Under a drone's camera carriage hangs a circuit board, 56 x 31 x 1 mm, with parts up to 3.5 mm high facing an open well that wet grass can enter; it needs a guard. With the datum at the board's centre on its carriage side, x along its length and heights measured away from the carriage, there are 2.4 mm holes at (-24.5, -12), (24.5, -12) and (0, 12), and leads leave at the edges at (28, 8.5), the thickest, (28, -2), (13, 15.5), (-9.7, 15.5) and (-22.2, 15.5). A 24 mm motor spins about y = -29.5, and a turntable turns 10 mm from the datum. 200 a year are wanted.

The guard is a shallow tray that encloses the board's edges as well as its parts, since wet grass can also come from the side. It has 0.2 mm of play round the board and 0.8 mm walls, so it measures 58 x 33 mm. Its long side then clears the spinning motor by 1 mm.

The tray leaves 4 mm for the parts and is 5.8 mm deep overall, over 4 mm short of the turntable. Three 4.4 mm pillars stand on the board round its holes. Long screws through them clamp guard and board together, so the guard needs no fixings of its own.

Each lead has a notch in the wall, 8 mm wide for the thickest and 5 mm for the rest. The notches reach to 0.4 mm from the tray's floor, so they also drain it to that depth while the drone is level. The motor's side has no notch, though: at a tilt of 5 degrees that way, the notches alone would leave 1.4 mm of water along that wall, and the tallest parts end only 0.5 mm over the floor. So the floor has two 5 mm drain holes beside that wall, at (-12, -13) and (12, -13). Their edges come within 0.2 mm of it, where the water would stand deepest.

PA12 powder printing makes the thin walls and pillars without tooling, and the material insulates.

CAD program (CadQuery, mm):

```python
"""Gimbal cover. A tray over the board's parts, in the board's frame. Its notches let the leads out, and with two drains the water."""

import cadquery as cq

PLAY = 0.2
THIN_BOARD = 1
COVER_T = 0.8
COVER_GAP = 4
GIMBAL_BOARD = (56, 31)
GIMBAL_HOLES = [(-24.5, -12), (24.5, -12), (0, 12)]
SOCKETS = {
    "gimbal": {"autopilot": (28, 8.5), "video": (28, -2), "pan": (13, 15.5), "head": (-9.7, 15.5), "tilt": (-22.2, 15.5)},
}

(w, l), roof = GIMBAL_BOARD, THIN_BOARD + COVER_GAP

cover = (
    cq.Workplane("XY")
    .rect(w + 2 * (COVER_T + PLAY), l + 2 * (COVER_T + PLAY))
    .extrude(roof + COVER_T)
    .edges("|Z")
    .fillet(2)
)
cavity = (
    cq.Workplane("XY")
    .rect(w + 2 * PLAY, l + 2 * PLAY)
    .extrude(roof)
    .edges("|Z")
    .fillet(1.2)
)
posts = (
    cq.Workplane("XY")
    .workplane(offset=THIN_BOARD)
    .pushPoints(GIMBAL_HOLES)
    .circle(4.4 / 2)
    .extrude(COVER_GAP + 0.2)
)
holes = cq.Workplane("XY").pushPoints(GIMBAL_HOLES).circle(2.5 / 2).extrude(9)
cover = cover.cut(cavity).union(posts).cut(holes)

for name, (x, y) in SOCKETS["gimbal"].items():
    side = 8 if name == "autopilot" else 5
    cover = cover.cut(cq.Workplane("XY").center(x, y).rect(side, side).extrude(roof - 0.4))

# drains along the motor's side, which has no notch
drains = (
    cq.Workplane("XY")
    .workplane(offset=roof - 0.5)
    .pushPoints([(x, -13) for x in (-12, 12)])
    .circle(5 / 2)
    .extrude(COVER_T + 1.5)
)

result = cover.cut(drains)
```
